Inside the idler wheel of a robot's track, two 687 bearings sit with their inner rings 17 mm apart, and an M5 bolt through the middle squeezes those rings together with about 2,500 N. Something must carry that squeeze from ring to ring so that it doesn't reach the balls. The inner rings are 7 mm in the bore and about 9.2 mm outside; a 6.99 mm axle end comes 2 mm through each of them, and the wheel turns round it all with a 12 mm bore. The space is closed by the bearings' seals, and 600 parts are required a year.

A plain tube, faced to 17 mm, passes the bolt's force straight from one inner ring to the other. It is turned from 6061-T6 bar.

The bore of 7.1 mm slips over the two axle ends, which hold the tube central without a tight fit. The outside is 9.5 mm, which leaves 1.25 mm to the turning hub.

That is a little wider than the inner rings, so the ends carry 0.3 mm chamfers, which bring the contact face down to 8.9 mm and keep it off the seals. The end face is therefore the weakest place: 2,500 N between 7.1 and 8.9 mm is about 110 MPa, or 130 MPa if the rings' corners are rounded by 0.2 mm, well below the alloy's yield.

The part in CadQuery (millimetres):

```python
"""Idler tube. Between the two inner rings, so that the bolt doesn't load the balls."""

import cadquery as cq

EDGE = 0.3  # lead-in on turned pieces
TOOTH_ROW = 12.5
HUB_BEARING = (7, 14, 5)  # bearing 687
TUBE_D = 9.5
TUBE_BORE = 7.1
DISC_T = 2
HUB_HALF = TOOTH_ROW + DISC_T / 2
TUBE_LENGTH = 2 * (HUB_HALF - HUB_BEARING[2])

result = (
    cq.Workplane("XY")
    .circle(TUBE_D / 2)
    .extrude(TUBE_LENGTH)
    .faces("<Z or >Z")
    .edges()
    .chamfer(EDGE)
    .faces(">Z")
    .workplane()
    .hole(TUBE_BORE)
)
```
